A 30 kg robot runs on hard indoor floors and needs a gripping, cushioning shoe on each foot, 600 a year in all. The shoe fits an aluminium plate 7 mm thick and 48 mm wide that reaches from x = -76 at the toe to x = 52 at the heel, measured from below the ankle with x pointing back, with corner radii of 3 mm at the toe and 16 mm at the heel and M3 threads at x = -64 and 38, 16 mm to either side. The floor lies 16 mm below the plate's top, the foot's fork stands on that top from x = -48 to 30, and a landing brings 750 N.

Natural rubber grips, springs back and can be moulded in one piece with its pocket for the plate. The pocket has 0.1 mm of room all round and is open above, so the mould needs only two halves.

The given floor height leaves 9 mm of rubber under the plate. At the sides 8 mm stands outside the metal and at the heel 6 mm, so no hard edge meets the floor or the other foot. The toe runs 26 mm past the plate and rises 7 mm above it as a bumper.

The ends are rounded in plan with a 26 mm radius, and the tread's edge with 6 mm, so the foot rolls on and off without catching.

The screw heads sit in 5 mm recesses. That keeps a 3 mm head 2 mm off the floor, with 4 mm of rubber between it and the plate. The heads go down with the plate as the rubber gives. A landing of 750 N on the front 20 mm of the plate brings 750 / (20 x 48) = 0.8 MPa, which squeezes 9 mm of rubber by about 1 mm, at a stiffness of some 7 MPa for a layer of this shape in 60 Shore A. So the sole is due for change when the tread has worn by 1 mm, before steel meets the floor and the foot slips.

The model, in CadQuery:

```python
"""Sole. A shoe round the foot plate, with a raised toe cap; z = 0 is the top of the plate."""

import cadquery as cq

CLEAR = {2: 2.4, 2.5: 2.9, 3: 3.4, 4: 4.5, 5: 5.5, 6: 6.6}
SINK = {2: 4.6, 2.5: 5.5, 3: 6.5, 4: 8, 5: 10, 6: 11}
ANKLE_H = 42
SOLE_SCREWS, SOLE_SCREW_Y, SOLE_SINK = (-64, 38), 16, 5
PLATE_TOP, PLATE_T, PLATE_W, PLATE_HEEL, PLATE_TOE = -26, 7, 48, 52, -76
SOLE_W, SOLE_HEEL, SOLE_TOE, SOLE_R, SOLE_EDGE, TOE_CAP = 64, 58, -102, 26, 6, 7


def block(x0, x1, width, z0, z1):
    """A block from x0 to x1 and z0 to z1, centred on y = 0."""
    return cq.Workplane("XY", origin=(x0, 0, z0)).box(x1 - x0, width, z1 - z0, centered=(False, True, False))


SOLE_HOLES = [(x, s * SOLE_SCREW_Y) for x in SOLE_SCREWS for s in (1, -1)]


def foot_plate(gap=0):
    return (
        block(PLATE_TOE - gap, PLATE_HEEL + gap, PLATE_W + 2 * gap, -PLATE_T, 0)
        .edges("|Z and <X").fillet(3)
        .edges("|Z and >X").fillet(16)
    )


ground = -ANKLE_H - PLATE_TOP
sole = (
    block(SOLE_TOE, SOLE_HEEL, SOLE_W, ground, TOE_CAP)
    .edges("|Z").fillet(SOLE_R)
    .faces("<Z").edges().fillet(SOLE_EDGE)
    .faces(">Z").edges().fillet(SOLE_EDGE - 1)
    .cut(block(PLATE_TOE - 0.1, SOLE_HEEL + 1, 2 * SOLE_W, 0, TOE_CAP))
    .cut(foot_plate(0.1))
    .faces("<Z").workplane(origin=(0, 0, ground))
    .pushPoints(SOLE_HOLES)
    .cboreHole(CLEAR[3], SINK[3], SOLE_SINK, -ground)
)

result = sole
```
